- Joins the two legs of a gait trainer's base and carries the pillar of its saddle lift. 30 a year.
- Datum: the machine's middle, x = 0.
- Two legs, 80 mm wide, rest on its top at x = ±418. Two bearers, 30 mm wide, rest there at x = ±259.
- Cover sheets pass its ends, with their inner faces at x = ±458.
- The pillar's foot takes four M8 screws from above, at x = ±55, 22 mm before and behind the centre line.
- Sheet guards take M4 screws from above at x = ±170 and ±303, 27 mm behind the centre line.
- A 5 mm lead comes down inside each leg and must leave to the rear at x = ±16.
- Loads, one at a time: 3.8 kN down at one bearer; or 2 kN down at the pillar, which a leaning patient also tips forward with up to 1,650 N m. The cabinet's roof holds the pillar's top and takes a share of that.

The pillar's tipping moment twists this member, so I want a closed section. I take 80 x 40 x 2 mm box tube in S355, laid flat, sawn to 916 mm and drilled in a jig; it is powder coated with the welded base.

With 2 kN in the middle of the 836 mm between the legs, bending is 418 N m, about 65 MPa. If the tube took the whole tipping moment, half to each side, shear would be 825 N m / (2 x 2,964 mm² x 2 mm) = 70 MPa. The 3.8 kN at a bearer bends it with about 490 N m.

A 2 mm wall is too thin for a useful thread, so the M8 and M4 holes are sized and countersunk for blind rivet nuts, whose heads then lie flush under foot and guards. A 32 mm hole in the top wall under each leg lets the lead in, and a 12 mm hole in the rear wall lets it out. The tube itself is the conduit.

CAD program (FreeCAD, mm):

```python
"""Front cross tube."""

import FreeCAD as App
import Part
from FreeCAD import Vector

Y = Vector(0, 1, 0)
Z = Vector(0, 0, 1)
RIVET_NUT, RIVET_HEAD = {4: (6.1, 10, 4.5), 6: (9.1, 14, 6.5), 8: (11.1, 16.5, 8)}, 1.2  # hole, length, thread; depth of the countersunk head
LEG_X = 418
LEG_TUBE = (80, 40, 2)  # width, height and wall of the legs and the front cross tube
CROSS_Y = (170, 985)
LEAD_HOLE = 32
CROSS_LEAD_X = 16
GROMMET_HOLE = 12
PAN_SCREWS, SKIRT_SCREWS = [(s * 170, y) for s in (-1, 1) for y in (197, 957)], [(303, y) for y in (197, 957)]
PILLAR_BOLTS = [(s * 55, CROSS_Y[0] + t * 22) for s in (-1, 1) for t in (-1, 1)]
LIFT_RAIL_X = 54
LIFT_BLOCKS_Z = (440, 720)
EARTH_AT = {"tray": (-170, 650), "base": (-30, 995), "rear panel": (-200, 822), "pillar": (-10, 660), "lift": (-LIFT_RAIL_X, LIFT_BLOCKS_Z[0]), "arm": (44, 65)}


def rounded_bar(w, h, radius, length):
    """A bar along x, centred on the origin, with its long edges rounded."""
    bar = Part.makeBox(length, w, h, Vector(-length / 2, -w / 2, -h / 2))
    return bar.makeFillet(radius, [e for e in bar.Edges if abs(e.Length - length) < 1e-6])


def box_section(w, h, wall, length):
    outer = rounded_bar(w, h, 1.5 * wall, length)
    return outer.cut(rounded_bar(w - 2 * wall, h - 2 * wall, 0.5 * wall, length))


def drill(shape, d, points, way, depth):
    return shape.cut([Part.makeCylinder(d / 2, depth, p, way) for p in points])


def nut_holes(shape, d, points, way, depth):
    """Countersunk holes for blind rivet nuts, which give a tube's wall a full thread."""
    hole, cone = RIVET_NUT[d][0], RIVET_HEAD
    shape = drill(shape, hole, points, way, depth)
    return shape.cut([Part.makeCone(hole / 2 + cone, hole / 2, cone, p, way) for p in points])


CROSS_HALF = LEG_X + LEG_TUBE[0] / 2
GUARD_SCREWS = PAN_SCREWS + [(s * x, y) for s in (-1, 1) for x, y in SKIRT_SCREWS]
CROSS_NUTS = [[(x, y) for x, y in GUARD_SCREWS + [EARTH_AT["base"]] if abs(y - middle) < LEG_TUBE[0] / 2] for middle in CROSS_Y]

w, h, wall = LEG_TUBE
tube = box_section(w, h, wall, 2 * CROSS_HALF)
for d, places in ((8, PILLAR_BOLTS), (4, CROSS_NUTS[0])):
    tube = nut_holes(tube, d, [Vector(x, y - CROSS_Y[0], h / 2) for x, y in places], -Z, wall)
tube = drill(tube, LEAD_HOLE, [Vector(s * LEG_X, 0, h / 2) for s in (-1, 1)], -Z, wall)
tube = drill(tube, GROMMET_HOLE, [Vector(s * CROSS_LEAD_X, w / 2, 0) for s in (-1, 1)], -Y, wall)

result = tube
Part.show(result)
```
